- Floor of a carriage that carries a welding arm and its equipment. Datum: track centre line; y forward, mm.
- Supports below: M12 at x ±346, y −968, −912, 272, 328, on resin.
- Arm pedestal: 480 square, M12 on 430 square, at (0, 40). The arm weighs 313 kg and tips it with 1.5 kN m sideways.
- Gearbox, 142 square, passes through at (257, −500) and is shifted to set its mesh; its seat has M12 on 200 square.
- Cabinet: M8, 500 × 320, at (275, −945). Welding source: M8, 220 × 668, at (−450, −800).
- Torch cleaner: M10 on 110 square at (100, 420). End skirts: M12 at x 0, ±230, y 420 and −1,070. Drag chain: M6, 90 apart, at (−165, −970). Bundle clamp: M6, 64 apart across the track, at (−550, −150). Earth bolt: M6 at (−110, −330).
- The second carriage is the mirror image, but with its cleaner at x −100.
- Our mill takes 1.2 m. 120 a year.

Tilt under the arm decides the thickness. Taking a strip as wide as the pedestal, 25 mm plate tilts 1.5×10⁶ × 692 / (12 × 210,000 × 625,000) = 0.7 mrad across the track. The supports are not beside the arm but 260 mm ahead of it and 980 mm behind, so each half of the plate, 600 wide, also bends lengthwise under 1.5×10⁶ / 692 = 2,170 N: by 2,170 × 260² × 980² / (3 × 210,000 × 781,000 × 1,240) = 0.23 mm, down on one side and up on the other, which adds 0.7 mrad. Together that is 1.3 mrad, about 2.7 mm at 2 m of reach, with the pedestal's own stiffness left out. A 15 mm plate would tilt 4.6 times as much.

The piece is 1,200 × 1,650, too large for the mill, so it stays a plain S235 plate, cut to outline and drilled. Resin between the plate and its supports, and under the pedestal, makes up for its bow. No welding means no added distortion.

Every hole goes right through, and the cleaner's pattern is there on both sides. The mirrored carriage therefore takes the same plate turned over: one drawing and one stock item. The gearbox window is 160 square, 9 mm clear all round, and the seat's holes are 14.5 for M12, so the gearbox can be shifted. All edges on both faces are broken 0.3 mm for hands.

CAD program (CadQuery, mm):

```python
"""Deck. All holes go through, so that the second carriage takes the same plate turned over."""

import math
import cadquery as cq


def corners(at, width, length):
    return [(at[0] + i * width / 2, at[1] + j * length / 2) for i in (-1, 1) for j in (-1, 1)]


def row(pitch, count):
    return [(k - (count - 1) / 2) * pitch for k in range(count)]


CLEAR = {3: 3.4, 4: 4.5, 5: 5.5, 6: 6.6, 8: 9, 10: 11, 12: 13.5, 16: 17.5}  # ISO 273, medium
EDGE = 0.3  # all edges on both faces are broken, for hands
RAIL_X = 420
RACK_PITCH = 10
RACK_X = 346
RACK_LINE = -17
ARM_Y = 40
DECK_W = 1200
DECK_REAR = -1150
DECK_FRONT = 500
DECK_T = 25
BLOCK_ROW = (-940, 300)
RISER_SCREWS = [(-74, -28), (-74, 28)]
PINION_TEETH = 45
RACK_MODULE = RACK_PITCH / math.pi
DRIVE_AT = (RACK_X + RACK_LINE - RACK_MODULE * PINION_TEETH / 2, -500)
DRIVE_SEAT_HOLES = 200
DRIVE_WINDOW = 160
PEDESTAL_HOLES = 430
SKIRT_Y, SKIRT_SCREWS = (DECK_REAR + 15, DECK_FRONT - 15), [(x, -65) for x in (-230, 0, 230)]
DECK_EARTH = (-110, -330)
DECK_CLAMP = (-550, -150)
POST_AT = (100, 420)
POST_HOLES = 110
WELDER_AT = (-450, -800)
WELDER_HOLES = (220, 668)
CHAIN_END = -970
CHAIN_HOLES = 90
CHAIN_X = -165
CABINET_AT = (275, -945)
MOUNT_HOLES = (500, 320)
CLAMP_HOLES = 64

CHAIN_SCREWS = [(CHAIN_X + x, CHAIN_END) for x in row(CHAIN_HOLES, 2)]
CLAMP_SCREWS = [(DECK_CLAMP[0] + x, DECK_CLAMP[1]) for x in row(CLAMP_HOLES, 2)]

deck = (
    cq.Workplane("XY", origin=(0, (DECK_REAR + DECK_FRONT) / 2, 0))
    .box(DECK_W, DECK_FRONT - DECK_REAR, DECK_T)
    .edges("|Z")
    .fillet(20)
)
window = (
    cq.Workplane("XY", origin=(DRIVE_AT[0], DRIVE_AT[1], 0))
    .box(DRIVE_WINDOW, DRIVE_WINDOW, 2 * DECK_T)
    .edges("|Z")
    .fillet(12)
)
deck = deck.cut(window)

for d, places in (
    (CLEAR[12], [(side * (RAIL_X + x), y + dy) for side in (-1, 1) for y in BLOCK_ROW for x, dy in RISER_SCREWS]),
    (CLEAR[12] + 1, corners(DRIVE_AT, DRIVE_SEAT_HOLES, DRIVE_SEAT_HOLES)),  # room to set the pinion's backlash
    (12, corners((0, ARM_Y), PEDESTAL_HOLES, PEDESTAL_HOLES)),
    (10, [p for side in (-1, 1) for p in corners((side * POST_AT[0], POST_AT[1]), POST_HOLES, POST_HOLES)]),
    (12, [(x, y + math.copysign(1, y) * dy) for y in SKIRT_Y for x, dy in SKIRT_SCREWS]),
    (8, corners(CABINET_AT, *MOUNT_HOLES) + corners(WELDER_AT, *WELDER_HOLES)),
    (6, CHAIN_SCREWS + [DECK_EARTH] + CLAMP_SCREWS),
):
    deck = deck.faces(">Z").workplane(origin=(0, 0, 0)).pushPoints(places).hole(d)

result = deck.faces("<Z or >Z").edges().chamfer(EDGE)
```
